The headrest of a wheelchair carrier is a foam pad under stretched cloth. This board is the firm back that the pad is built on.

- Finished pad: 212 mm wide and 148 mm high, with bowed ends, over cloth 1 mm thick. The foam in front has the board's outline.
- The cloth is drawn round the edge, then glued and stapled to the board.
- A 3 mm steel plate behind holds the board with four 4.8 × 13 tapping screws, 84 mm apart across and 96 mm apart in height, centred on the pad.
- No screw point may reach the foam.
- The passenger's head rests and knocks against it; the cloth may get damp.
- 300 a year.

Staples and tapping screws both have to hold in this piece, which speaks for plywood rather than sheet metal or a moulding, and at 300 a year a mould would not pay. I cut the outline from 12 mm board, drill it and paint it against damp.

The thickness follows from the screws: 13 mm less the 3 mm plate leaves 10 mm in the wood, so 2 mm remain in front of the points. The pilot holes are 3.5 mm for the 4.8 mm thread.

The outline lies 1 mm inside the finished pad all round, to leave room for the cloth: 210 × 146 mm. The ends are arcs of 105 mm radius, and the four corners are rounded to 13 mm so that the cloth draws round without sharp folds. The screws stand 25 mm in from the top and bottom edges, clear of the staples.

The model, in build123d:

```python
"""Pad board."""

from build123d import *

PAD_W = 212
PAD_H = 148
PAD_SCREWS = (84, 96)
PAD_BOARD = 12
PAD_CLOTH = 1
PAD_PILOT = 3.5
PAD_CORNER = 14


def pad_outline(inset):
    with BuildSketch() as outline:
        Circle(PAD_W / 2 - inset)
        Rectangle(PAD_W, PAD_H - 2 * inset, mode=Mode.INTERSECT)
        fillet(outline.vertices().filter_by(lambda v: abs(v.Y) > 1), PAD_CORNER - inset)
    return outline.sketch


with BuildPart() as board:
    extrude(pad_outline(PAD_CLOTH), PAD_BOARD)
    with GridLocations(*PAD_SCREWS, 2, 2):
        Hole(PAD_PILOT / 2)

result = board.part
```
